We need the front wall of a robot's base shell, the face that meets table legs and shoes. It carries no other load.

Measure from the robot's centre line, with y along the robot and heights above the floor. The outer face is at y = -255. The side panels bring their own rounded corners and end at x = ±165, flush with this face. A deck 1.5 mm thick meets the wall from behind, its top at 281. Below, the shell rests on a base plate at height 120, which ends at y = -246; M4 screws come up through it at x = ±90, y = -239.

Two M12 range sensors look out at x = ±37 and one M6 infrared receiver at x = 11, all at height 161. They are held by nuts from behind. The face is painted and seen by everyone. Yearly need: 300.

A visible wall with one straight fold suits 1.5 mm DC01, laser-cut and folded. This steel welds and grinds well, so the seams to the side panels can vanish under the powder coat.

The wall is 330 mm wide, exactly the gap between the corners of the sides, and runs from 120 to 281, level with the deck's top. At the bottom it turns inward as a lip 23 mm deep. The lip stiffens the lower edge, where shoes hit, and gives the shell its seat on the base plate. It takes two M4 clinch nuts, because the screws come from below and the inside is closed by then.

The sensor holes are 12.3 and 6.2 mm, a small clearance on the barrels, so each sensor is simply pushed in and held by its nut.

The model, in CadQuery:

```python
"""Shell front."""

import cadquery as cq

HALF_W, HALF_L = 180, 255
SKIRT = 120  # lower edge of the shell, top of the bottom plate
SLOT_FLOOR = 281
CORNER = 15  # upright corners of the shell
THIN = 1.5
CLINCH = {3: (4.2, 6.3, 1.5), 4: (5.4, 7.9, 2), 5: (6.4, 8.7, 2), 6: (8.7, 11, 4)}  # shank, body, height
SENSOR_X, SENSOR_Z, BEACON_X, SENSOR_D, BEACON_D = 37, 161, 11, 12, 6
SHELL_LIP, SHELL_BOLTS = 232, [(x, y) for y in (-239, 239) for x in (-90, 90)]


def holes(plane, origin, d, points, depth=14):
    """Round holes square to plane, reaching half of depth to each side of the points."""
    return cq.Workplane(plane, origin=origin).pushPoints(points).circle(d / 2).extrude(depth / 2, both=True)


def make_shell_front():
    bend = 2 * THIN  # outer radius of the fold
    front = (
        cq.Workplane("YZ")
        .moveTo(-HALF_L, SLOT_FLOOR)
        .lineTo(-HALF_L, SKIRT + bend)
        .tangentArcPoint((bend, -bend))
        .lineTo(-SHELL_LIP, SKIRT)
        .lineTo(-SHELL_LIP, SKIRT + THIN)
        .lineTo(-HALF_L + bend, SKIRT + THIN)
        .tangentArcPoint((-THIN, THIN))
        .lineTo(-HALF_L + THIN, SLOT_FLOOR)
        .close()
        .extrude(HALF_W - CORNER, both=True)
    )
    wall = (0, -HALF_L, 0)
    return (
        front.cut(holes("XY", (0, 0, SKIRT), CLINCH[4][0], [(x, y) for x, y in SHELL_BOLTS if y < 0]))
        .cut(holes("XZ", wall, SENSOR_D + 0.3, [(k * SENSOR_X, SENSOR_Z) for k in (-1, 1)]))
        .cut(holes("XZ", wall, BEACON_D + 0.2, [(BEACON_X, SENSOR_Z)]))
    )


result = make_shell_front()
```
